- Fixes and seals the glass in front of a mower's three cameras and two lamps.
- Datum: the middle of the window.
- The glass is 89.6 × 16.8 × 0.7 mm with 4.8 mm corners. It lies in a plastic recess of 90 × 17.2 mm, 1.1 mm deep, and must not stand proud.
- The recess floor has three camera openings, Ø13.56, at −32, 0 and 32 mm, and two lamp openings, Ø6.56, at ±16 mm.
- Lamp light must not creep sideways into the cameras.
- The plastic is ASA and grows about ten times as much as glass; allow for 40 °C of change.
- Sun and hose jets.
- 50,000 a year.

Over 40 °C the plastic grows about 0.3 mm more than the glass along its length, 0.15 mm at each end. A hard glue line would load the thin glass or tear. Double-sided acrylic foam tape shears instead: at 0.25 mm thick it sees 0.15 / 0.25, or 60 %, which such foam follows. With the 0.7 mm glass it leaves 0.15 mm of the recess's depth for tolerances: with tape 10 % too thick, glass 0.05 mm too thick and a recess moulded 0.05 mm too shallow, the glass still lies 0.025 mm under the rim. Tape of 0.4 mm would fill the recess exactly flush, and the tolerances of tape and glass alone would lift the glass 0.09 mm proud. Tape of 0.3 mm would leave 0.1 mm, and all three together would lift it 0.03 mm proud.

The tape covers the whole glass rather than only its edge. The foam between the openings then blocks the lamps' light, with 5.6 mm between each lamp hole and the next camera hole, and adds bonding area.

The camera holes are Ø14.2, 0.32 mm a side larger than the openings, because the tape has 0.2 mm of play all round in the recess. With only 0.02 mm a side, its edge could stand 0.18 mm into a camera's opening. The lamp holes are Ø6.6, with just that 0.02 mm a side; there the edge can at most trim the rim of the beam. Above and below each camera only 1.3 mm of tape remains; that is where the seal is narrowest. The shape is die-cut together with its liners.

The part in CadQuery (millimetres):

```python
"""Window tape. Double-sided acrylic foam tape: it bonds and seals the glass, and lets the bezel grow under it."""

import cadquery as cq

LENS_Y = (-32, 0, 32)
LAMP_Y = 16
WINDOW_HALF, WINDOW_H = 46, 18
TAPE_T = 0.25  # keeps the glass 0.15 under the recess's rim
LENS_EYE = 13.4
LAMP_EYE = 6.4


def pane(t):
    return (
        cq.Workplane("XY")
        .box(2 * (WINDOW_HALF - 1.2), WINDOW_H - 1.2, t, centered=(True, True, False))
        .edges("|Z")
        .fillet(4.8)
    )


tape = (
    pane(TAPE_T)
    .faces(">Z")
    .workplane(origin=(0, 0, TAPE_T))
    .pushPoints([(y, 0) for y in LENS_Y])
    .hole(LENS_EYE + 0.8)  # clear of the cameras' openings, whatever the tape's play in the recess
    .faces(">Z")
    .workplane(origin=(0, 0, TAPE_T))
    .pushPoints([(y, 0) for y in (-LAMP_Y, LAMP_Y)])
    .hole(LAMP_EYE + 0.2)
)

result = tape
```
